- One of two opposed gripper fingers; it slides 7 mm on balls and carries a jaw.
- Datums: the guide channel's floor and mid-plane, and the gripping face. "Out" is away from the other finger.
- Channel: 14 wide, 5.6 deep. Two rows of six 3 mm balls run 6.4 either side of the middle, 3.0 above the floor, sunk 0.9 into its walls. No shake is allowed.
- Drive: a lever tip, 5 round and 3.4 thick, 2.85 out from the gripping face. Its centre is 3.5 to 3.8 above the floor.
- End plates, 1.6 thick, hold the balls in, each on two M2.5 screws at 3.1 either side, 5.6 above the floor. The inner plate's face must lie 9.65 inward.
- Jaw: 12 wide, 10 thick, ending 34.3 above the floor; two M5, 12 apart, the first 6 from the tip.
- Loads: 255 N pull at the outer M5; lever force up to 162 N.
- 3,000 a year, two per gripper.

Small balls under 255 N call for a hard surface, so the finger is 420 stainless, milled from flat bar and hardened to 55 HRC. Its sides and tracks are then ground.

The base is longer than the jaw section because of the balls. Six take 18 mm and roll half the stroke, 3.5 mm, so 21.5 is the least that works; it is 21.55. Its inner end stops 8.05 inward, which leaves 1.6 for the end plate.

The tracks are gothic arches of 1.6 radius, touching each ball at 45°. Graded balls, 0.002 oversize, take out the shake.

The lever's pocket is 5.1 along the stroke, 0.1 more than the tip, and 6.2 across. That leaves 1.8 mm of wall to each track. Ahead of the base the finger steps in to the 12 × 10 jaw section, with a short slope at its root. The M5 threads go right through, so a jaw can be screwed on from either face.

CAD program (CadQuery, mm):

```python
"""Finger.

Z = 0 is the back of its base, 0.5 above the guide channel's floor.
Names that end in _AT are places along the gripper, counted from its main body's front face toward the rear, against Z.
"""

import math
import cadquery as cq

PITCH = {2.5: 0.45, 5: 0.8}
DRILL_POINT = 140
EDGE = 0.3  # broken edge

PY = (0, 1, 0)
NY = (0, -1, 0)
BOTH = (1, -1)


def polar(r, angle):
    return (r * math.cos(math.radians(angle)), r * math.sin(math.radians(angle)))


PIVOT_Y = 16
FINGER_W, FINGER_T, FINGER_TIP_AT = 12, 10, -63
SHUT_GAP, FINGER_STROKE = 19.3, 7
JAW_THREAD, JAW_HOLE_FROM_TIP, JAW_HOLE_PITCH = 5, 6, 12
FINGER_AT = -29.2  # the back of the finger's base
FINGER_H = FINGER_AT - FINGER_TIP_AT
BASE_H, BASE_OUTER, ROOT_W, ROOT_H = 8.1, 13.5, 1.2, 0.7
FINGER_EDGE = 0.5
BALL_D = 3
BALL_X = 6.4
BALL_AT = -31.7
ARCH_R, CONTACT_ANGLE = 1.6, 45  # gothic arches: each ball touches four ground flanks
BALL_PRELOAD = 0.002  # across each ball: the balls are graded in steps of 0.001 and picked for each finger, so that it has no shake
ARCH_X, ARCH_Z = polar(ARCH_R - (BALL_D - BALL_PRELOAD) / 2, CONTACT_ANGLE)  # a flank's centre lies so far beyond the ball's
STOP_PLATE_T = 1.6
BASE_INNER = STOP_PLATE_T - SHUT_GAP / 2  # the inner plates meet when the fingers are shut
BASE_L = BASE_OUTER - BASE_INNER
PLATE_SCREW_X = 3.1
PLATE_SCREW_Z = 5.1
TIP_D = 5
LEVER_PLAY = 0.1
LEVER_TIP_Y = PIVOT_Y - FINGER_STROKE / 2
POCKET_Y, POCKET_L, POCKET_DEPTH, POCKET_R = LEVER_TIP_Y - SHUT_GAP / 2, 6.2, 6.2, 1.3
JAW_HOLES_Z = [FINGER_H - JAW_HOLE_FROM_TIP - k * JAW_HOLE_PITCH for k in (0, 1)]


def tapped_hole(d, depth, chamfer=0):
    """A tapped hole with its drilled core, from a mouth at the origin down along -Z."""
    r, core = d / 2, (d - PITCH[d]) / 2
    drilled = depth + 2 * PITCH[d]
    point = core / math.tan(math.radians(DRILL_POINT / 2))
    corners = [(0, 0), (r + chamfer, 0), (r, -chamfer), (r, -depth), (core, -depth), (core, -drilled), (0, -drilled - point)]
    return (
        cq.Workplane("XZ")
        .polyline(list(dict.fromkeys(corners)))
        .close()
        .revolve(360, (0, 0, 0), (0, 1, 0))
    )


def cut_holes(body, hole, out, mouths):
    for mouth in mouths:
        body = body.cut(hole.val().moved(cq.Plane(origin=mouth, normal=out).location))
    return body


def track(x, z):
    """The arches in which a row of balls runs, half in the guide and half in the finger."""
    tip_x = math.sqrt(ARCH_R**2 - ARCH_Z**2) - ARCH_X
    tip_z = math.sqrt(ARCH_R**2 - ARCH_X**2) - ARCH_Z
    u, v = polar((BALL_D - BALL_PRELOAD) / 2, CONTACT_ANGLE)
    return (
        cq.Workplane("XZ", origin=(x, 0, z))
        .moveTo(tip_x, 0)
        .threePointArc((u, v), (0, tip_z))
        .threePointArc((-u, v), (-tip_x, 0))
        .threePointArc((-u, -v), (0, -tip_z))
        .threePointArc((u, -v), (tip_x, 0))
        .close()
        .extrude(BASE_L, both=True)
    )


def finger_corners():
    """Seen along X: Y = 0 is the gripping face, and Z points to the tip."""
    return [
        (BASE_INNER, 0), (BASE_OUTER, 0), (BASE_OUTER, BASE_H), (FINGER_T + ROOT_W, BASE_H), (FINGER_T, BASE_H + ROOT_H), (FINGER_T, FINGER_H),
        (0, FINGER_H), (0, BASE_H + ROOT_H), (-ROOT_W, BASE_H), (BASE_INNER, BASE_H),
    ]


finger = (
    cq.Workplane("YZ")
    .polyline(finger_corners())
    .close()
    .extrude(FINGER_W / 2, both=True)
    .faces("|X")
    .edges()
    .filter(lambda e: e.Center().z > BASE_H - 0.01)
    .chamfer(FINGER_EDGE)
)

for s in BOTH:
    finger = finger.cut(track(s * BALL_X, FINGER_AT - BALL_AT))

pocket = (
    cq.Workplane("XY", origin=(0, POCKET_Y, 0))
    .rect(POCKET_L, TIP_D + LEVER_PLAY)
    .extrude(POCKET_DEPTH)
    .edges("|Z")
    .fillet(POCKET_R)
)
finger = finger.cut(pocket)

# jaw screws
finger = cut_holes(finger, tapped_hole(JAW_THREAD, FINGER_T + 1.7, EDGE), PY, [(0, FINGER_T, z) for z in JAW_HOLES_Z])

# stop plate screws
for out, y in ((PY, BASE_OUTER), (NY, BASE_INNER)):
    finger = cut_holes(finger, tapped_hole(2.5, 4.3), out, [(s * PLATE_SCREW_X, y, PLATE_SCREW_Z) for s in BOTH])

finger = (
    finger.copyWorkplane(cq.Workplane("XZ"))
    .pushPoints([(0, z) for z in JAW_HOLES_Z])
    .cskHole(JAW_THREAD, JAW_THREAD + 2 * EDGE, 90, depth=FINGER_T / 2)
)

result = finger
```
